This 2,000 mm length of seat carries a guide rail and a drive rack on a welded beam. Three lie end to end; we need 120 a year.

Datum: the beam's centre line and the seat's mid-length; outward is positive.
- Beam flange: 150 mm wide. Rail and rack both stand 35 mm above it.
- Rail: 45 mm wide, centred at +20, with 19 M12 screws at 105 mm pitch that enter 19 mm.
- Rack: two 1,000 mm lengths, back face at −49.6. M10 screws at −62.6, at ±500 ±80, ±240 and ±400, enter 15 mm. 8 mm dowels at ±500 ±320 enter 14 mm.
- The drive pinion's lower disc turns beside the seat and reaches −99.

A runner block presses with 12 kN, 20 kN in a crash. The rack takes 12 kN of thrust. Rail and rack must lie parallel.

Parallelism decides the shape. Rail and rack lie against the two sides of one ridge, 47 mm wide and 5 mm high, running from −49.6 to −2.5. Both sides are milled in one setting, so the spacing does not depend on screw holes.

The piece is S235 flat bar, rough-milled, welded to the beam, and then finish-milled and tapped, so welding distortion is cut away. It is 168 mm wide: flush with the flange outside, and 18 mm past it inside to support more of the rack. That leaves 6 mm to the pinion's disc.

M12 threads are 23 mm deep and M10 threads 22 mm, so no screw bottoms. Dowel holes are 16 mm deep and are reamed last, through the rack. If friction failed, two dowels per rack length would shear at 12,000 / (2 × 50) = 120 MPa. Four 9 mm holes through the ridge hold it down for the rough milling.

The model, in CadQuery:

```python
"""Right seat."""

import math
import cadquery as cq


def grid(us, vs):
    return [(u, v) for u in us for v in vs]


def row(first, pitch, count):
    return [first + pitch * k for k in range(count)]


def both(size):
    return (-size, size)


PITCH = {3: 0.5, 4: 0.7, 5: 0.8, 6: 1, 8: 1.25, 10: 1.5, 12: 1.75, 16: 2, 20: 2.5}
CLEAR = {3: 3.4, 4: 4.5, 5: 5.5, 6: 6.6, 8: 9, 10: 11, 12: 13.5, 16: 17.5, 20: 22}
BEAM_X, BEAM_SIZE = 300, 150
SEAT_LENGTH, SEAT_RACK_W, SEAT_T, SEAT_RIDGE = 2000, 168, 35, 5
SEAT_CLAMPS = row(-750, 500, 4)
RAIL_X, RAIL_W = 320, 45
RAIL_HOLES = row(-945, 105, 19)
RACK_LENGTH, RACK_PITCH, RACK_BACK, RACK_HOLE_X = 1000, 40, 68, 55
RACK_HOLES = row(-400, 160, 6)
RACK_DOWELS = both(320)
PINION_ROLLERS = 12
PINION_R = PINION_ROLLERS * RACK_PITCH / (2 * math.pi)
DRIVE_X = 106
RACK_X = DRIVE_X + PINION_R
DOWEL_D, DOWEL_SUNK = 8, 14  # the rack's dowels have this diameter and enter the seat so far


def tapped(body, m, depth, at):
    """Blind threads from the workplane down; the core hole runs two pitches on."""
    return (
        body.pushPoints(at).hole(m, depth)
        .pushPoints(at).hole(round(m - PITCH[m], 1), depth + 2 * PITCH[m])
    )


SEAT_RAIL_HOLES = grid([RAIL_X - BEAM_X], RAIL_HOLES)
SEAT_RACK_HOLES = grid([RACK_X + RACK_HOLE_X - BEAM_X], [half + y for half in both(RACK_LENGTH / 2) for y in RACK_HOLES])
SEAT_RACK_DOWELS = grid([RACK_X + RACK_HOLE_X - BEAM_X], [half + y for half in both(RACK_LENGTH / 2) for y in RACK_DOWELS])
RAIL_EDGE = BEAM_X - RAIL_X + RAIL_W / 2
SEAT_RIDGES = (RACK_X + RACK_BACK - BEAM_X, -RAIL_EDGE)
SEAT_CLAMP_HOLES = grid([round(sum(SEAT_RIDGES) / 2)], SEAT_CLAMPS)  # it is too wide for the vises, and is screwed down by these

ridge = cq.Workplane("XY", origin=(SEAT_RIDGES[0], 0, SEAT_T)).box(
    SEAT_RIDGES[1] - SEAT_RIDGES[0], SEAT_LENGTH, SEAT_RIDGE, centered=(False, True, False)
)
part = (
    cq.Workplane("XY", origin=(BEAM_SIZE / 2 - SEAT_RACK_W, 0, 0))
    .box(SEAT_RACK_W, SEAT_LENGTH, SEAT_T, centered=(False, True, False))
    .union(ridge)
    .copyWorkplane(cq.Workplane("XY", origin=(0, 0, SEAT_T)))
)
part = tapped(part, 12, 23, SEAT_RAIL_HOLES)
part = tapped(part, 10, 22, SEAT_RACK_HOLES)
part = part.pushPoints(SEAT_RACK_DOWELS).hole(DOWEL_D, DOWEL_SUNK + 2)
part = (
    part.copyWorkplane(cq.Workplane("XY", origin=(0, 0, SEAT_T + SEAT_RIDGE)))
    .pushPoints(SEAT_CLAMP_HOLES)
    .hole(CLEAR[8])
)

result = part
```
